- Leads disinfectant mist from a chamber's lid straight up through a tank to a nozzle.
- Datum: floor of the lid's socket. The socket is 9.5 mm deep, takes a 50 mm outside diameter and is made of polypropylene; the hole in its floor is 46 mm.
- Tank: a tunnel, 58 mm across at its narrowest.
- Top panel: a 51.5 mm hole; its top face lies 191 mm above the datum.
- On that face sits a rubber lip seal, 1.5 mm thick and with a 48.8 mm bore, that grips a 50 mm outside diameter. The nozzle above it has a 58 mm bore.
- The nozzle and panel are lowered over this part, and come off again for service.
- Air pressure 200 Pa; no other load.
- Constantly wet inside. 300 a year.

Socket and seal both ask for 50 mm outside, which is a stock pipe size. So this is a length of polypropylene pipe, sawn square and chamfered at its top end on a lathe, with no tooling.

A 2 mm wall gives a 46 mm bore, the same as the hole in the socket's floor, so no step at the joint catches the liquid that runs back. At 200 Pa the wall has nothing to carry.

Polypropylene stands the disinfectant and is the lid's own material, so the two can be welded into one tight piece.

The length is 201 mm. That puts the top end 10 mm above the panel, so the seal grips a full cylinder even if the parts stack up a few millimetres short. In the tunnel there is 4 mm of air all round, and the tank never touches the pipe.

The top end has a lead-in. The seal's bore is 1.2 mm smaller than the pipe, so each time the panel is lowered, the lip would land on a plain sawn edge, which can fold or cut it. The outer edge of the top end therefore has a chamfer, 1.5 mm into the wall and 3 mm long. The end is then 47 mm across and enters the seal even with the panel 0.75 mm off centre, which is all that its hole allows. The full cylinder still reaches 7 mm above the panel. The lower end stays square, for the weld in the socket.

CAD program (CadQuery, mm):

```python
"""Duct."""

import cadquery as cq

DUCT_D, DUCT_WALL, DUCT_L = 50, 2, 201
LEAD_IN, LEAD_L = 1.5, 3  # chamfer round the top end, into the wall and along it: the seal's lip slides over it


def spun(profile):
    """The solid that a profile of (radius, z) sweeps about z."""
    return cq.Workplane("XZ").polyline(profile).close().revolve(360, (0, 0, 0), (0, 1, 0))


bore = DUCT_D - 2 * DUCT_WALL
outside = DUCT_D
length = DUCT_L

result = spun([(bore / 2, 0), (outside / 2, 0), (outside / 2, length - LEAD_L), (outside / 2 - LEAD_IN, length), (bore / 2, length)])
```
